The links of a robot's fingers have thin cords lying in open grooves along their sides, and each link needs a cover that keeps the cords in and guests' skin and crumbs out. Measured from the link's rear pin, its shank is 13 mm square with 2.4 mm corners from 7 to 27 mm, where a fingertip's thicker body may begin; the rear end is slimmer and can pass through the cover. The next finger's centre line is 16 mm away with the same cover on it, a tray handle comes within 8.2 mm of the centre line, and with 30 in each robot we need 900 a year. A fingertip's shank has no grooves, but its cover carries part of a rubber grip pad, 7 mm wide and 0.8 mm thick, on the side toward the handle.

A plain tube slid over the rear end closes the shank's grooves at once and needs no screws, for which there is no room. It is bonded to the shank before the cords are drawn through. The grooves must stay free of glue, because the cords slide in them as the finger bends.

Inside it is 13.2 mm square, 0.1 mm clear on each side for glue. Sintering can miss the size of sleeve or shank by 0.2 mm, which is all the clearance there is, so each sleeve is first tried dry on its link, and a tight shank is rubbed down. Outside it is 15 mm wide and 14.8 mm high. That leaves 1 mm between neighbouring fingers and 0.8 mm to the tray's handle, which a fingertip's pad just fills, with walls of 0.9 and 0.8 mm. Such thin walls are enough because the link inside carries the load.

It runs from 8 to 26.8 mm, so it stays 1 mm clear of the rear joint's end of the shank and 0.2 mm short of a fingertip's body. One length therefore fits every link.

I sinter it in PA12 and paint it on the outside only; its bore and the shank under it stay bare for the glue. Even 900 a year is a small batch for such a tiny piece: many fit in one printing run, and no mould has to be bought.

CAD program (OpenSCAD, mm):

```openscad
// Finger sleeve. Closes the cords' grooves.

$fn = 96;

LINK = 32;
LINK_W = 13;
LINK_H = 13;
LINK_R = 2.4;
FINGER_W = 15;
FINGER_H = 14.8;

FORK_ROOT = LINK - 5;
eps = 0.01;

// A face that looks toward -y, with the piece's x and z.
module front(y) {
    translate([0, y, 0]) rotate([90, 0, 0]) children();
}

module rounded_rectangle(w, h, r) {
    offset(r = r) square([w - 2 * r, h - 2 * r], center = true);
}

module cover() {
    length = FORK_ROOT - 8.2;
    front(-8) difference() {
        linear_extrude(length)
            rounded_rectangle(FINGER_W, FINGER_H, LINK_R + 0.9);
        translate([0, 0, -eps]) linear_extrude(length + 2 * eps)
            rounded_rectangle(LINK_W + 0.2, LINK_H + 0.2, LINK_R + 0.1);
    }
}

cover();
```
